- Four of these hold a servo motor's body together from the rear.
- Datum: the floor of a pocket in the rear housing, 8 mm deep. The nearest pocket wall is 4.1 mm from the screw's axis.
- From the datum forwards: 37 mm of housing and 37 mm of frame, both with 3.3 mm holes, then a front bracket 8 mm thick, tapped M3 right through. All are aluminium.
- A spring washer, 5.6 mm outside and 1 mm thick, goes under the head. The screw may not come out of the bracket's front.
- Load: the motor's 1.9 N m peak reaction, shared by four screws 31.6 mm from the axis.
- Driven from the rear by a power driver. Damp hall.
- 24,000 a year.

Washer, housing and frame take 75 mm before the thread begins. An 80 mm screw puts 5 mm into the bracket, ten pitches of M3, and ends 3 mm short of its front face.

The reaction is small: 1.9 / 0.0316 / 4 = 15 N a screw, which friction at the joints carries with about 100 N of clamping each. M3 is therefore enough.

The screw is cold-headed from 23MnB4 wire, with its thread rolled over the last 12 mm only; the rest is plain shank in the clearance holes. The pan head is 5.6 mm across and 2.4 mm high. It leaves 1.3 mm to the pocket wall and stays below the housing's rear face. The cross recess lets a driver reach it from behind. Zinc, 5 microns thick, protects it from damp.

CAD program (build123d, mm):

```python
"""Body screw. z = 0 is under its head, 1 mm (the washer) behind the pocket's floor; the shank runs forwards, along -z."""

from build123d import *

BODY_SCREW_L = 80
ROUND = "round"


def half_section(points):
    """Of a turned piece. A point is (diameter, z), (diameter, z, chamfer) or (diameter, z, radius, ROUND)."""
    with BuildSketch(Plane.XZ) as section:
        Polygon(*[(p[0] / 2, p[1]) for p in points], align=None)
        for d, z, *edge in points:
            if edge:
                corner = section.vertices().sort_by_distance((d / 2, z, 0))[0]
                (fillet if ROUND in edge else chamfer)(corner, edge[0])
    return section.sketch


def turned(outside, inside=None):
    """Outside and inside both run toward +z; without an inside the piece is solid."""
    inside = inside or [(0, outside[0][1]), (0, outside[-1][1])]
    with BuildPart() as part:
        revolve(half_section(outside + inside[::-1]), Axis.Z)
    return part.part


PAN_HEADS = {2: (4, 1.6), 2.2: (4, 1.6), 2.5: (5, 2.1), 3: (5.6, 2.4)}  # ISO 7045 and 7049


def cross_recess(head):
    with BuildSketch() as cross:
        Rectangle(0.55 * head, 0.13 * head)
        Rectangle(0.13 * head, 0.55 * head)
    return cross.sketch


d = 3
length = BODY_SCREW_L

head, high = PAN_HEADS[d]
with BuildPart() as screw:
    add(turned([(d, -length, 0.12 * d), (d, 0), (head, 0), (head, high, 0.5 * high, ROUND)]))
    extrude(Pos(0, 0, high) * cross_recess(head), -0.6 * high, mode=Mode.SUBTRACT)

result = screw.part
```
